- The upper surface of a drone's inner starboard wing panel, between the fuselage and a removable outer panel.
- Datum: the aircraft's centre line and the straight trailing edge. The wing's chord plane is height 0.
- Neighbouring surfaces end at 90 mm and begin again at 560.2 mm from the centre line.
- Chord: 320 mm at the inner end, 293 mm at the outer.
- The outside must continue its neighbours' aerofoil: at the root 28 mm high at 31% of the chord, then straight at 9° over the last 38%.
- It is bonded to two end ribs, a rear spar 96 to 99 mm ahead of the trailing edge, a boom fitting 488 to 508 mm from the centre line, and a rigid foam core. The core lies ahead of the rear spar, between the inner rib and the boom fitting. The skin meets the lower skin at the chord plane.
- Air load: about 1.1 kPa at 4 g.
- Sun, rain and salt air; painted.
- 150 a year.

The spar carries the bending, so this skin has to hold the aerofoil and pass 1.1 kPa to the foam beneath it. With that support, 1 mm of ASA is enough. Behind the rear spar and outboard of the boom fitting the skin has no foam, and its stiffness there is to be tested. ASA stands sun and weather, bonds well and takes paint.

At 150 a year, vacuum forming needs only one simple tool. That tool sets the shape. The skin ends at the chord plane, where the nose stands upright, so it lifts off without an undercut. A skirt formed beyond that plane is trimmed away. The edge stops 0.09 mm short of the plane, which is half of the glue line to the lower skin.

The skin is 469.6 mm long, 0.2 mm short of the inner neighbour and 0.4 mm short of the outer one, so that panels butt without rubbing. It has no openings: wiring and the boom fitting are reached from below, and the upper surface stays smooth and closed to rain.

CAD program (build123d, mm):

```python
"""Starboard centre upper skin.

x is 0 on the aircraft's centre line and negative to starboard; y runs aft, with the trailing edge at y = 320; z is 0 in the chord plane.
"""

import math
from build123d import *

SUB, KEEP = Mode.SUBTRACT, Mode.INTERSECT
SEAM = 0.2  # gap between skins that butt
RIM = 0.09  # half of the glue line between two half shells
WING_BOLT_Y = (130, 250)
INCIDENCE = 1.5
TE_Y = 320
ROOT_X, BREAK_X, KINK_X, TIP_X = 90, 560, 1463, 1692
PLANFORM = [(ROOT_X, 320), (KINK_X, 240), (TIP_X, 118)]  # x, chord
SKIN = 1.0
BACK_SLOPE = 9
SPAR_Y = WING_BOLT_Y[0]
JOINER = (20, 1.9, 360, 960)
JOINER_SPIGOT = 8
LOCK_BLOCK = 16
LOCK_X = JOINER[2] + JOINER_SPIGOT + 1 + LOCK_BLOCK / 2
WEB_Y = 221
HINGE_Y = 235
HINGE_GAP = 5.5
AILERON_X = (847, 1446)
HORN_X = (1028, 1232)
PITOT_AT = (1574, 172)
PITOT_D = 4
LIGHT_AT, LIGHT_W, LIGHT_R = (838, 190), 35, 3  # flush in the underside
WING_VENT_AT, WING_VENT = (602, 265), (60, 5)
LINK = 60
BAY_CENTRE, BAY_COVER, BAY_R = (-18, 8), (72, 60), 5
BOOM_X = 498
BOOM_KEY_AT = (10, 66)
BOOM_KEY_HOLE = 5
HARDPOINT_Y = (76, WEB_Y - 0.1)
HARDPOINT_T = 20


def tan(degrees):
    return math.tan(math.radians(degrees))


def row_at(rows, place):
    """The row between the given ones, or beyond their ends, at that place."""
    a, b = next(((a, b) for a, b in zip(rows, rows[1:]) if place <= b[0]), rows[-2:])
    return tuple(u + (v - u) * (place - a[0]) / (b[0] - a[0]) for u, v in zip(a, b))


def block(x, y, z, mode=Mode.ADD):
    """A block between limits on each axis, in the part being built."""
    with Locations((sum(x) / 2, sum(y) / 2, sum(z) / 2)):
        Box(abs(x[1] - x[0]), abs(y[1] - y[0]), abs(z[1] - z[0]), mode=mode)


def windows(width, height, radius, *centres, mode=SUB):
    """Rectangles with round or sharp corners in the sketch being built."""
    with Locations(*centres):
        RectangleRounded(width, height, radius, mode=mode) if radius else Rectangle(width, height, mode=mode)


def mirrored(part):
    with BuildPart() as piece:
        add(part.mirror(Plane.YZ))
    return piece.part


def bay_opening():
    """The hole in a skin for a servo cover, in the servo's frame."""
    with BuildSketch() as opening:
        windows(BAY_COVER[0] + 0.6, BAY_COVER[1] + 0.6, BAY_R, BAY_CENTRE, mode=Mode.ADD)
    return opening.sketch


def chord_at(x):
    return row_at(PLANFORM, abs(x))[1]


def foil_line(chord, face, inset):
    """One face of the airfoil in the chord plane (1 upper, -1 lower): the poles of its nose curve, and its trailing end."""
    lead = TE_Y - chord
    straight = lambda part, slope: (TE_Y - part * chord, face * (SKIN - inset + part * chord * tan(slope)))
    if face > 0:
        poles = [(lead + inset, 0), (lead + inset, 0.05 * chord - 0.7 * inset), (lead + 0.14 * chord + 0.2 * inset, 0.105 * chord - 1.1 * inset), straight(0.6, BACK_SLOPE), straight(0.38, BACK_SLOPE)]
    else:
        poles = [(lead + inset, 0), (lead + inset, 0.85 * inset - 0.025 * chord), straight(0.9, INCIDENCE), straight(0.72, INCIDENCE)]
    return poles, straight(0, 0)


def half_wing(x0, x1, face, inset):
    """What lies under one face of the wing, down to a skirt beyond the chord plane; with inset SKIN it is the forming tool."""
    with BuildPart() as body:
        for x in [x0] + [KINK_X] * (x0 < KINK_X < x1) + [x1]:
            poles, trail = foil_line(chord_at(x), face, inset)
            skirt = -face * (3 + inset)
            past = row_at([poles[-1], trail], TE_Y + 2 + inset)
            with BuildSketch(Plane.YZ.offset(x)):
                with BuildLine():
                    Bezier(*poles)
                    Polyline(poles[-1], past, (past[0] + 0.2, skirt), (poles[0][0] - 0.2, skirt), poles[0])
                make_face()
        loft(ruled=True)
    return body.part


CENTRE_PANEL = (ROOT_X + SEAM, BREAK_X - SEAM)


def skin_tool(panel, face):
    return half_wing(panel[0] - 6, panel[1] + 6, face, SKIN)


def skin_cuts(panel, face, side):
    """The openings routed in a skin, seen along z, or None."""
    if panel == CENTRE_PANEL and face > 0:
        return None
    with BuildSketch() as cuts:
        if panel == CENTRE_PANEL:
            windows(HARDPOINT_T + 1.6, HARDPOINT_Y[1] - HARDPOINT_Y[0] + 1.6, 1.5, (side * BOOM_X, sum(HARDPOINT_Y) / 2), mode=Mode.ADD)
            with Locations((side * LOCK_X, SPAR_Y)):
                Circle(4.5)
            with Locations((side * (BOOM_X + BOOM_KEY_AT[0]), BOOM_KEY_AT[1])):
                Circle(BOOM_KEY_HOLE / 2)
        else:
            windows(AILERON_X[1] - AILERON_X[0], 100, 1.5, (side * sum(AILERON_X) / 2, HINGE_Y - HINGE_GAP + 50), mode=Mode.ADD)
            if face < 0:
                with Locations(*[(side * x, HINGE_Y - LINK) for x in HORN_X]):
                    add(bay_opening())
                windows(LIGHT_W + 0.4, LIGHT_W + 0.4, LIGHT_R, (side * LIGHT_AT[0], LIGHT_AT[1]), mode=Mode.ADD)
                windows(*WING_VENT, 1.5, (side * WING_VENT_AT[0], WING_VENT_AT[1]), mode=Mode.ADD)
            elif side > 0:
                with Locations(PITOT_AT):
                    Circle(PITOT_D / 2 + 0.05)
    return cuts.sketch


panel = CENTRE_PANEL
face = 1
side = -1

with BuildPart() as blank:
    add(half_wing(panel[0] - 3, panel[1] + 3, face, 0))
    add(skin_tool(panel, face), mode=SUB)
    block(panel, (-10, TE_Y), (face * RIM, face * 50), KEEP)
with BuildPart() as skin:
    add(blank.part if side > 0 else mirrored(blank.part))
    if cuts := skin_cuts(panel, face, side):
        extrude(cuts, amount=50, both=True, mode=SUB)

result = skin.part
```
